Back half of a wall-hung box for 500 V solar wiring: outdoors from -30 °C, IP65, 80 °C inside, under 0.4 kg, 20,000 a year. Sizes are mm from the middle of its back: right, up, forward.

- Lid: closes at 78, edge at -85; hinges at (-87, ±61, 78), knuckles 24 long, on 2.5 pins to a 180° stop. Its 4.5 foam, 1.5 down a 3.5 groove, wants 30 to 40% squeeze on a 157.4 × 207.4 loop.
- Latches: two, 24 wide, hook behind an edge at (82.5, ±59, 68).
- Padlock: 4 shackle at (87.6, 0).
- Device plate: back at 10, screws at (0, ±80).
- Wall brackets: four, turning 90° on M5 screws at (±67, ±92), carrying 25 N.
- Entries through the bottom, right/forward: M12 at -60.5, -36.5, -12.5 and 11.5, each at 27 and 53; PG9 at 35/27, 35/53 and 59/42.

The base is injection moulded in flame-retardant ABS, with 3 mm walls and 1° draft. It weighs about 0.3 kg; in 1.2 mm steel it would be 0.084 m² × 9.4 kg/m² = 0.8 kg. ABS at 80 °C is still to be tested.

A tongue 2 mm wide and 3.2 mm high presses 1.7 mm into the 4.5 mm foam, or 38%. Behind the flange a skirt, 10 mm deep and about 2 mm thick, gives the latches their edge. Behind the pins the hinge lugs end at x = -89, where the lid's edge lands at 180°.

Screws through the back would let water in. The holes for the brackets' M5 inserts are therefore blind, with 2.3 mm of plastic left. Pegs stop each bracket at both ends of its quarter turn. Two bosses and six ribs carry the plate.

The entries lie across the mould's draw, so they are drilled afterwards: 12.3 mm for M12, 15.5 mm for PG9.

The part in FreeCAD (millimetres):

```python
"""Base."""

import math

import FreeCAD as App
import Part
from FreeCAD import Vector

BOX_W, BOX_H, BOX_R = 170, 220, 12
ROOM_W, ROOM_H, ROOM_R = 150, 200, 3
BASE_D = 78
WALL = 3
BOX_DRAFT = 1
DRAFT = 0.5
SKIRT_H = 10
SKIRT_T = 2
SEAL_OUT = 3.7
TONGUE_W = 2
TONGUE_H = 3.2
HINGE_X, HINGE_YS, KNUCKLE_D, KNUCKLE_L, LUG_D, LUG_L = -87, (61, -61), 8.5, 24, 6, 7.5
PIN_HOLE = 2.48
PLAY = 0.25
PIN_STOP, PIN_PILOT = 18.5, 1.6  # each pin stops on a step in its far lug, so far past its knuckle's middle
LATCH_YS = (59, -59)
LATCH_RECESS = 1.5
EYE_X, EYE_D, EYE_HOLE = 87.6, 15, 5
FIXINGS = [(x, y) for x in (-67, 67) for y in (-92, 92)]
FIXING_D, FIXING_H, INSERT_D, INSERT_L = 10, 11.5, 6, 8
BRACKET_T = 1.5
BRACKET_PEG_D, BRACKET_PEG = 2.5, 6.25  # a bracket's heel meets its peg when it is turned in, and when it stands upright
BRACKET_PEGS = [(x + math.copysign(BRACKET_PEG, x), y - math.copysign(BRACKET_PEG, y)) for x, y in FIXINGS]
PLATE_Z = 10
PLATE_T = 3
PLATE_TOP, PLATE_SPIGOT = PLATE_Z + PLATE_T, 1.3  # the screw bosses reach into the plate
PLATE_SCREWS, PLATE_RESTS, PILOT = [(0, 80), (0, -80)], [(x, y) for x in (-63.5, 63.5) for y in (-60, 0, 60)], 2.8
STRING_XS, FRONT_ROW, BACK_ROW = [-60.5 + 24 * i for i in range(4)], 53, 27
PV_THREAD = 12
GLAND_THREAD = 15.2
ENTRY_PLAY = 0.3
GLANDS = [(35, BACK_ROW), (59, 42), (35, FRONT_ROW)]
XY = App.Placement()
ZX = App.Placement(Vector(0, 0, 0), App.Rotation(Vector(1, 1, 1), -120))  # x along Z, y along X, normal along Y


def prism(points, z0, z1, draft=DRAFT):
    """A straight-sided block that narrows from z0 to z1. Its points go anticlockwise."""
    inset = abs(z1 - z0) * math.tan(math.radians(draft))
    near = [Vector(x, y, z0) for x, y in points]
    far = []
    for i, corner in enumerate(near):
        a = (corner - near[i - 1]).normalize()
        b = (near[(i + 1) % len(near)] - corner).normalize()
        far.append(corner + (b - a) * (inset / a.cross(b).z) + Vector(0, 0, z1 - z0))
    return Part.makeLoft([Part.makePolygon(near + near[:1]), Part.makePolygon(far + far[:1])], True, True)


def pad(x0, y0, x1, y1, z0, z1, draft=DRAFT):
    """A rectangular rib or pocket that narrows from z0 to z1."""
    return prism([(x0, y0), (x1, y0), (x1, y1), (x0, y1)], z0, z1, draft)


def rounded(w, h, r, z):
    """A rectangle with round corners, centred at height z."""
    x, y, up = w / 2, h / 2, Vector(0, 0, 1)
    return Part.Wire([
        Part.makeLine(Vector(r - x, -y, z), Vector(x - r, -y, z)),
        Part.makeCircle(r, Vector(x - r, r - y, z), up, 270, 360),
        Part.makeLine(Vector(x, r - y, z), Vector(x, y - r, z)),
        Part.makeCircle(r, Vector(x - r, y - r, z), up, 0, 90),
        Part.makeLine(Vector(x - r, y, z), Vector(r - x, y, z)),
        Part.makeCircle(r, Vector(r - x, y - r, z), up, 90, 180),
        Part.makeLine(Vector(-x, y - r, z), Vector(-x, r - y, z)),
        Part.makeCircle(r, Vector(r - x, r - y, z), up, 180, 270),
    ])


def slab(w, h, r, z0, z1, draft=BOX_DRAFT):
    """A block with round corners that narrows from z0 to z1."""
    inset = abs(z1 - z0) * math.tan(math.radians(draft))
    far = rounded(w - 2 * inset, h - 2 * inset, r - inset, z1)
    return Part.makeLoft([rounded(w, h, r, z0), far], True, True)


def post(places, d, z0, z1, draft=DRAFT):
    """Round bosses that narrow from z0 to z1."""
    height = abs(z1 - z0)
    end = d / 2 - height * math.tan(math.radians(draft))
    return [Part.makeCone(d / 2, end, height, Vector(x, y, z0), Vector(0, 0, z1 - z0)) for x, y in places]


def bore(places, d, z0, z1, plane=XY):
    holes = [Part.makeCylinder(d / 2, abs(z1 - z0), Vector(x, y, min(z0, z1))) for x, y in places]
    return [hole.transformed(plane.toMatrix()) for hole in holes]


def room(out, z0, z1, draft=BOX_DRAFT):
    """The outline of the box's room, grown by out."""
    return slab(ROOM_W + 2 * out, ROOM_H + 2 * out, ROOM_R + out, z0, z1, draft)


def seal_ring(width, z0, z1):
    return room(SEAL_OUT + width / 2, z0, z1).cut(room(SEAL_OUT - width / 2, z0, z1, -BOX_DRAFT))


def tub(rim, back):
    """Four walls and a floor, from the rim's level to the outside of the back."""
    floor = back + WALL
    body = room(WALL, rim, back)
    body = body.makeFillet(WALL + 1, [e for e in body.Edges if abs(e.CenterOfMass.z - back) < 0.1])
    core = room(0, rim, floor)
    core = core.makeFillet(1, [e for e in core.Edges if abs(e.CenterOfMass.z - floor) < 0.1])
    return body.cut(core)


def barrel(d, length):
    x, y = (d + 1) / 2, length / 2
    body = pad(-x, -y, x, y, 0, d, BOX_DRAFT).fuse(pad(-x, -y, x, y, 0, -d, BOX_DRAFT))
    return bore([(0, 0)], d, -y, y, ZX)[0].common(body)


def padlock_eye(z0, z1):
    edge = BOX_W / 2
    web = prism([(edge - 1, -12), (edge + 3, -7), (edge + 3, 7), (edge - 1, 12)], z0, z1, BOX_DRAFT)
    eye = web.fuse(post([(EYE_X, 0)], EYE_D, z0, z1, BOX_DRAFT))
    return eye.cut(bore([(EYE_X, 0)], EYE_HOLE, z0, z1))


GAP = KNUCKLE_L / 2 + PLAY  # half the room between two lugs
HINGE_LUGS = [y + side * (GAP + LUG_L / 2) for y in HINGE_YS for side in (-1, 1)]


def flange(inset, z0, z1):
    """The box's outline with its latch and hinge recesses, shrunk by inset."""
    body = slab(BOX_W - 2 * inset, BOX_H - 2 * inset, BOX_R - inset, z0, z1)
    recesses = [(BOX_W / 2, y, LATCH_RECESS + inset, (KNUCKLE_L + 1) / 2 + inset) for y in LATCH_YS]
    recesses += [(HINGE_X, y, KNUCKLE_D / 2 + PLAY + inset, GAP + inset) for y in HINGE_YS]
    return body.cut([pad(x - w, y - h, x + w, y + h, z0, z1, -BOX_DRAFT) for x, y, w, h in recesses])


def entry(x, z):
    """A place on the outside of the drafted bottom wall, its z pointing out."""
    y = -ROOM_H / 2 - WALL + (BASE_D - z) * math.tan(math.radians(BOX_DRAFT))
    return App.Placement(Vector(x, y, z), App.Rotation(Vector(1, 0, 0), 90 + BOX_DRAFT))


PLUS_ENTRIES = [entry(x, FRONT_ROW) for x in STRING_XS]
MINUS_ENTRIES = [entry(x, BACK_ROW) for x in STRING_XS]
GLAND_ENTRIES = [entry(*place) for place in GLANDS]
ENTRY_HOLES = [(place, PV_THREAD + ENTRY_PLAY) for place in MINUS_ENTRIES + PLUS_ENTRIES]
ENTRY_HOLES += [(place, GLAND_THREAD + ENTRY_PLAY) for place in GLAND_ENTRIES]


def pin_holes(x, z, knuckles):
    holes = bore([(z, x)], PIN_PILOT, -BOX_H / 2, BOX_H / 2, ZX)
    for y in knuckles:
        out = y / abs(y)
        holes += bore([(z, x)], PIN_HOLE, y - out * PIN_STOP, out * BOX_H / 2, ZX)
    return holes


drilled = True

edge, skirt_end = BOX_W / 2, BASE_D - SKIRT_H
base = flange(0, BASE_D, skirt_end)
base = base.cut(flange(SKIRT_T, skirt_end, BASE_D - WALL))  # behind the flange
base = base.cut(room(1, BASE_D, skirt_end))
base = base.fuse(tub(BASE_D, 0)).removeSplitter()
base = base.fuse(seal_ring(TONGUE_W, BASE_D, BASE_D + TONGUE_H))
base = base.fuse(padlock_eye(BASE_D, BASE_D - WALL)).removeSplitter()

stop = 2 * HINGE_X + edge  # the open lid rests against the lugs
flare = [
    (1 - edge, GAP),
    (1 - edge, GAP + LUG_L + 6),
    (-edge - 1.2, GAP + LUG_L + 1.2),
    (stop, GAP + LUG_L),
    (stop, GAP),
]
lugs = []
for y in HINGE_YS:
    for side in (-1, 1):
        points = [(x, y + side * along) for x, along in flare]
        lugs.append(prism(points[::side], BASE_D, skirt_end))
base = base.fuse(lugs).removeSplitter()
base = base.fuse([barrel(LUG_D, LUG_L).translated(Vector(HINGE_X, y, BASE_D)) for y in HINGE_LUGS]).removeSplitter()
for y in HINGE_LUGS:
    base = base.cut(pad(HINGE_X - 1.5, y - 1.5, HINGE_X + 1.5, y + 1.5, BASE_D + LUG_D, BASE_D, 3))
    base = base.cut(pad(stop + 1.8, y - 2, -edge + 0.5, y + 2, skirt_end, BASE_D - 3.5))  # coring
for hole in pin_holes(HINGE_X, BASE_D, HINGE_YS):
    base = base.cut(hole)

base = base.fuse(post(FIXINGS, FIXING_D, WALL, FIXING_H))
base = base.cut(bore(FIXINGS, INSERT_D, 0, INSERT_L + 1.2))  # blind, for the inserts that take the wall brackets
base = base.fuse(post(BRACKET_PEGS, BRACKET_PEG_D, 1, -BRACKET_T))
base = base.fuse(post([(0, 0)], 6.5, 0, -BRACKET_T, 5))  # foot of the sprue
base = base.fuse(post(PLATE_SCREWS, 7.5, WALL, PLATE_Z + PLATE_SPIGOT))
base = base.cut(bore(PLATE_SCREWS, PILOT, PLATE_TOP, WALL - 0.5))
base = base.fuse([pad(x - 1, y - 2, x + 1, y + 2, WALL, PLATE_Z) for x, y in PLATE_RESTS])
if drilled:
    for place, d in ENTRY_HOLES:
        base = base.cut(bore([(0, 0)], d, 1, -WALL - 1, place))

result = base.removeSplitter()
Part.show(result)
```
